The drive unit of a driverless truck steers by turning about an upright axis. This gear turns it.

Heights are from the gearbox's top face:
- A gearbox spigot of 159.95 mm centres the gear.
- The slewing bearing's turning ring rests on the gear at 20 mm. The bearing's fixed ring starts at 22 mm and reaches out past the gear.
- Six M10 screws pass through at 92 mm radius, at 25, 155, 205, 245, 295 and 335°.
- The driving pinion has 20 teeth, module 3, pressure angle 20°. It stands 165 mm from the axis, within 0.1 mm, and the ratio is 4.5:1.
- An 18-tooth sensor pinion of the same module stands at 162 mm.

Peak torque is 400 N m, over ±90° at up to 60°/s. Dusty, greased. 100 a year.

A ratio of 4.5 to a 20-tooth pinion makes 90 teeth. The pitch diameter is then 270 mm, which suits both centre distances: (270 + 60)/2 = 165 and (270 + 54)/2 = 162.

The gear is a flat ring 20 mm thick, because it is clamped between gearbox and bearing. At the peak each tooth takes 400/0.135 = 3.0 kN, about 112 MPa at its root. The steel is 42CrMo4, hardened and tempered for wear against the small pinion.

A flat ring can be laser-cut, drilled and then hobbed straight through. Hardening moves the bore and warps the two faces, on which gearbox and bearing must sit flat. So the blank is left thicker, and both faces are ground parallel to 20 mm afterwards. Then the bore is ground to 160 mm, with the ring held by its teeth. That keeps teeth and spigot concentric.

Each tooth is 0.2 mm thinner than half the pitch, so the gears don't bind when the centres come out 0.1 mm close. The 11 mm screw holes leave 6.5 mm of metal to the bore.

The part in FreeCAD (millimetres):

```python
"""Ring gear."""

import math
import FreeCAD as App
import Part
from FreeCAD import Vector


def sin(angle):
    return math.sin(math.radians(angle))


def cos(angle):
    return math.cos(math.radians(angle))


def polar(radius, angles, centre=(0, 0)):
    return [Vector(centre[0] + radius * cos(a), centre[1] + radius * sin(a), 0) for a in angles]


def holes(shape, start, end, d, spots=(Vector(0, 0, 0),)):
    return shape.cut([Part.makeCylinder(d / 2, end - start, s + Vector(0, 0, start)) for s in spots])


def steps(start, end, count):
    return [start + (end - start) * i / count for i in range(count + 1)]


def spline(points):
    curve = Part.BSplineCurve()
    curve.interpolate(points)
    return curve.toShape()


def gear(module, teeth, backlash):
    """The face of a 20 degree involute gear, with a tooth on +x."""
    pitch = module * teeth / 2
    base, root, tip = pitch * cos(20), pitch - 1.25 * module, pitch + module
    roll = lambda r: math.sqrt(max(r / base, 1) ** 2 - 1) - math.acos(min(base / r, 1))
    half = lambda r: math.degrees((math.pi * module - 2 * backlash) / (4 * pitch) + roll(pitch) - roll(r))
    edges = []
    for a in steps(0, 360, teeth)[:-1]:
        rise, fall = [[Vector(r * cos(a + side * half(r)), r * sin(a + side * half(r)), 0) for r in steps(root, tip, 5)] for side in (-1, 1)]
        following = polar(root, [a + 360 / teeth - half(root)])[0]
        edges += [spline(rise), Part.makeLine(rise[-1], fall[-1]), spline(fall[::-1]), Part.makeLine(fall[0], following)]
    return Part.Face(Part.Wire(edges))


CLEAR = {3: 3.4, 4: 4.5, 5: 5.5, 6: 6.6, 8: 9, 10: 11, 12: 13.5, 16: 17.5}
GEAR_W = 20
MODULE = 3
RING_TEETH = 90
SLEW = (160, 295)
MOTOR_BOLTS = polar(92, (25, 155, 205, 245, 295, 335))
RING_BORE = SLEW[0]
BACKLASH = 0.2

ring = gear(MODULE, RING_TEETH, BACKLASH).extrude(Vector(0, 0, GEAR_W))
ring = holes(ring, 0, GEAR_W, RING_BORE)
ring = holes(ring, 0, GEAR_W, CLEAR[10], MOTOR_BOLTS)

result = ring
Part.show(result)
```
